Inside one cheek of a robot's wrist, two parallel shafts 132 mm apart must turn at the same speed and in the same direction. An idler midway between them links two equal gears. Design that gear; the idler will be cut to suit your module and tooth count.

The pocket is a slot 96 mm wide, centred on the line of the shafts. Each shaft ends in a Ø15 seat with a 5 × 5 × 14 key, 2 mm proud. The seat projects 14.7 mm from a Ø20 shim, and a screw with a Ø20 washer closes the end; the gear must be clamped between the two.

The torque peaks at 5.4 Nm and reverses often. Speed is up to 2,950 rpm, in oil. The gears see the motor side of a 55:1 reducer. With two in each robot, the yearly number is 3,000.

Gear and idler must share 66 mm between centres, so their teeth add up to 66 at module 2. I choose 24 and 42. The idler is then 88 mm over its tips and clears the pocket's walls by 4 mm; a smaller gear would make it larger and use up that gap.

The gear is 52 mm across. At 24 mm radius, 5.4 Nm is only 225 N, about 22 MPa at the tooth root over a 15 mm face. The width comes from the clamping: 15 mm is 0.3 mm more than the seat's length, so the washer presses on the gear and not on the shaft.

The motor side turns fast and reverses often, so I want hard flanks: 16MnCr5, hobbed, case-hardened, with the bore ground afterwards. The teeth are cut 0.12 mm thin for play. With the idler's cut the same, the two meshes add up to 0.48 mm, or 1.15° at the shaft; after 55:1 that is 0.02°, which matters little. One broached keyway, and chamfers at the bore and tips, complete a plain disc without a hub.

The part in FreeCAD (millimetres):

```python
"""Spur gear."""

import math
import FreeCAD as App
import Part
from FreeCAD import Vector

LEAD_IN = 0.5
SHORT_KEY = (5, 5, 14, 3)
KEY_ROOM = 0.2  # over a key, in the hub
B6002 = (15, 32, 9)
BACKLASH = 0.12
SPUR_MODULE = 2
SPUR_TEETH = 24
WHEEL_W = 15


def profile(points):
    """A half section of (radius, height) corners about the z axis."""
    corners = [Vector(r, 0, z) for r, z in points]
    return Part.Face(Part.makePolygon(corners + corners[:1]))


def turn(points):
    """Revolves a half section."""
    return profile(points).revolve(Vector(0, 0, 0), Vector(0, 0, 1), 360)


def keyway_top(key, d):
    return d / 2 - key[3] + key[1] + KEY_ROOM


def cut_keyway(shape, key, d, z0, z1):
    return shape.cut(Part.makeBox(keyway_top(key, d), key[0], z1 - z0, Vector(0, -key[0] / 2, z0)))


def gap_flank(module, teeth, root, tip, backlash, count=6):
    """Radius and angle along one flank of an involute tooth gap of 20 degrees, from root to tip."""
    pitch, pressure = module * teeth / 2, math.radians(20)
    base = pitch * math.cos(pressure)
    start = (math.pi * module / 4 + backlash / 2) / pitch - math.tan(pressure) + pressure
    first, last = (math.sqrt(max(r / base, 1) ** 2 - 1) for r in (root, tip))
    rolls = [first + (last - first) * k / (count - 1) for k in range(count)]
    return [(root, start)] * (root < base) + [(base * math.hypot(1, t), start + t - math.atan(t)) for t in rolls]


def polar(radius, angle, z):
    return Vector(radius * math.cos(angle), radius * math.sin(angle), z)


def cut_teeth(shape, module, teeth, z0, z1, first=0.0):
    """Spur teeth, with the first gap so many pitches from +x."""
    root, tip = module * (teeth / 2 - 1.25), module * (teeth / 2 + 1.2)
    flank = gap_flank(module, teeth, root, tip, BACKLASH)
    sides = []
    for side in (1, -1):
        points = [polar(r, a * side, z0) for r, a in flank]
        curve = Part.BSplineCurve()
        curve.interpolate(points[-6:])
        edges = [curve.toShape()]
        if len(points) > 6:
            edges = [Part.LineSegment(*points[:2]).toShape()] + edges
        sides.append(edges)
    root_arc, tip_arc = [
        Part.Arc(polar(r, a, z0), Vector(r, 0, z0), polar(r, -a, z0)).toShape() for r, a in (flank[0], flank[-1])
    ]
    gap = Part.Face(Part.Wire(sides[0] + [tip_arc] + sides[1][::-1] + [root_arc]))
    cutter = gap.extrude(Vector(0, 0, z1 - z0))
    return shape.cut([
        cutter.rotated(Vector(0, 0, 0), Vector(0, 0, 1), 360 * (k + first) / teeth) for k in range(teeth)
    ])


def led_in(d, z0, z1):
    """The half section of a bore with a lead-in at both ends, from z1 back to z0."""
    return [(d / 2 + LEAD_IN, z1), (d / 2, z1 - LEAD_IN), (d / 2, z0 + LEAD_IN), (d / 2 + LEAD_IN, z0)]


def spur_rim(teeth):
    r = SPUR_MODULE * (teeth / 2 + 1)
    return [(r - LEAD_IN, 0), (r, LEAD_IN), (r, WHEEL_W - LEAD_IN), (r - LEAD_IN, WHEEL_W)]


part = turn(spur_rim(SPUR_TEETH) + led_in(B6002[0], 0, WHEEL_W))
part = cut_teeth(part, SPUR_MODULE, SPUR_TEETH, 0, WHEEL_W)
part = cut_keyway(part, SHORT_KEY, B6002[0], 0, WHEEL_W)

result = part
Part.show(result)
```
